Each thigh pad of a back support hangs in a loop that closes with a buckle in front. The loop's outer half runs from a slider behind the leg to that buckle. Wearers set the loop's size with it.

Seen from above on the right leg, x right and y forward from the middle of the springs' front face:

- The slider's bar is at (38, 5), 6 mm wide and 5 mm thick. It has a 5 mm slit through its middle, where a closed eye can be bunched and slipped off. The strap must come off it whole for washing.
- The pad's outside is a curve of 96 mm radius about (31, 188), and covers only the front half of that circle. The strap may lie on it but not be fixed, so that the loop can open.
- The buckle takes 50.8 mm webbing. Its near bar, 4 mm thick, is at (23, 295) and grips a strap that turns round it.
- The strap carries up to about 80 N at every lift.
- It meets sweat and washing. Twenty a year.

The buckle fixes the width, so this is 50.8 mm webbing, 1.5 mm thick, cut hot so that the ends do not fray.

The two ends do different jobs. At the slider the strap is folded round the bar and about 32 mm back along itself. The last 18 mm, where the plies lie together, are sewn. That eye cannot slip under load, and it stays closed when the strap is taken off.

At the buckle nothing is sewn. The strap turns round the bar, which grips it, and runs back over itself along the pad. About 125 mm of free tail is left there, enough to take hold of and to let the loop out for a thicker thigh.

From the slider it runs free for about 200 mm, to the pad's edge. The model bends the last 45 mm of that along the pad's circle; a taut strap runs straight there. Then it lies flat on the pad's curve, so its pull spreads over the pad's outer side.

The model, in FreeCAD:

```python
"""Thigh strap outer."""

import math

import FreeCAD as App
import Part
from FreeCAD import Vector

SIDES = -1, 1
LINER_T = 2
GUIDE_PLAY = 0.8
PLATE_T, PLATE_Z = 5, -GUIDE_PLAY - LINER_T  # the plates' rear face
LEG_PLATE_W = 82
LEG_PLATE_BAR = 6
WEBBING_T, CLOTH_T = 1.5, 1
THIGH_STRAP_W = 50.8
BUCKLE_BAR = 4
EYE_R = BUCKLE_BAR / 2 + 0.05 + WEBBING_T / 2
LAP, LAP_KNEE = 32, 14  # how far a strap is folded back and sewn to itself, and where the plies meet
PAD_AT = 31, 188  # outboard of the leg's stacks, and ahead of them
PAD_R = 95
PAD_OUT = PAD_R + CLOTH_T
TAIL_TO = 25  # the bearing at which the outer strap's free tail ends
BUCKLE_TURN = -22
THIGH_BUCKLE = (THIGH_STRAP_W, 66, 12)

X_AXIS, Z_AXIS = Vector(1, 0, 0), Vector(0, 0, 1)


def tangent(a, b):
    """Start, heading and length of the straight from post a to post b. A post is (x, y, r); r > 0 turns the strip left."""
    run = math.dist(a[:2], b[:2])
    heading = math.atan2(b[1] - a[1], b[0] - a[0]) - math.asin((b[2] - a[2]) / run)
    start = Vector(a[0] + a[2] * math.sin(heading), a[1] - a[2] * math.cos(heading), 0)
    return start, Vector(math.cos(heading), math.sin(heading), 0), math.sqrt(run**2 - (b[2] - a[2]) ** 2)


def course(posts):
    """The way of a strip round posts: for each straight its start, heading and length, then the turn after it."""
    straights = [tangent(a, b) for a, b in zip(posts, posts[1:])]
    rows = []
    for (start, way, length), (_, next_way, _), (_, _, r) in zip(straights, straights[1:] + straights[-1:], posts[1:]):
        turn = math.degrees(math.atan2(way.cross(next_way).z, way.dot(next_way)))
        rows.append((start, way, length, turn % math.copysign(360, r) if r else 0))
    return rows


def strip(posts, thickness):
    """The edge view of a strip that is laid round posts."""
    rows, ends, edges = course(posts), [], []
    for side in SIDES:
        off = [Vector(-way.y, way.x, 0) * (side * thickness / 2) for _, way, *_ in rows]
        line = []
        for k, (start, way, length, turn) in enumerate(rows):
            line_end = start + way * length + off[k]
            line.append(Part.LineSegment(start + off[k], line_end).toShape())
            if turn:
                centre = Vector(posts[k + 1][0], posts[k + 1][1], 0)
                middle = centre + App.Rotation(Z_AXIS, turn / 2).multVec(line_end - centre)
                line.append(Part.Arc(line_end, middle, rows[k + 1][0] + off[k + 1]).toShape())
        edges.append(line)
        ends.append((rows[0][0] + off[0], line_end))
    first, last = [Part.LineSegment(a, b).toShape() for a, b in zip(*ends)]
    return Part.Face(Part.Wire(edges[0] + [last] + edges[1][::-1] + [first]))


def backward(posts):
    return [(x, y, -r) for x, y, r in posts[::-1]]


def with_eye(posts, lap=LAP, meet=LAP_KNEE):
    """The same way, begun with an end that is folded round the first post and sewn to the strap."""
    start, way, _ = tangent(*posts[:2])
    hand, ease = math.copysign(1, posts[0][2]), 6
    inward = Vector(-way.y, way.x, 0) * hand
    end = start + way * lap + inward * (WEBBING_T + 0.1)
    knee = start + way * meet + inward * (WEBBING_T + 0.1 + ease)
    return [(end.x, end.y, 0), (knee.x, knee.y, -hand * ease), *posts]


def webbing(posts, width, thickness=WEBBING_T):
    """A strap round posts."""
    edge = strip(posts, thickness)
    edge.translate(Vector(0, 0, -width / 2))
    return edge.extrude(Vector(0, 0, width))


THIGH_BUCKLE_AT = App.Placement(Vector(*PAD_AT, 0), App.Rotation(Z_AXIS, -BUCKLE_TURN)) * App.Placement(
    Vector(0, PAD_OUT + THIGH_BUCKLE[2] / 2, 0), App.Rotation(X_AXIS, -90) * App.Rotation(Z_AXIS, 90)
)


def thigh_strap_posts(side):
    """From the slider's bar round the pad to the buckle, on the right leg; side 1 is the outer strap, which is pulled through the buckle to set the loop."""
    bar = side * (LEG_PLATE_W - LEG_PLATE_BAR) / 2, PLATE_T / 2 - PLATE_Z, side * (math.hypot(LEG_PLATE_BAR, PLATE_T) + WEBBING_T + 0.1) / 2
    end = THIGH_BUCKLE_AT.multVec(Vector(0, -side * THIGH_BUCKLE[1] / 2, 0))
    posts = with_eye([bar, (*PAD_AT, side * (PAD_OUT + WEBBING_T / 2)), (end.x, end.y, -side * EYE_R)])
    posts = backward(with_eye(backward(posts)))
    if side == 1:
        over = PAD_OUT + 1.5 * WEBBING_T + 0.1
        tail = Vector(*PAD_AT, 0) + App.Rotation(Z_AXIS, TAIL_TO).multVec(Vector(over, -5, 0))
        posts[-1:] = (*PAD_AT, -over), (tail.x, tail.y, 0)
    return posts


def make_thigh_strap_outer():
    return webbing(thigh_strap_posts(1), THIGH_STRAP_W)


result = make_thigh_strap_outer()
Part.show(result)
```
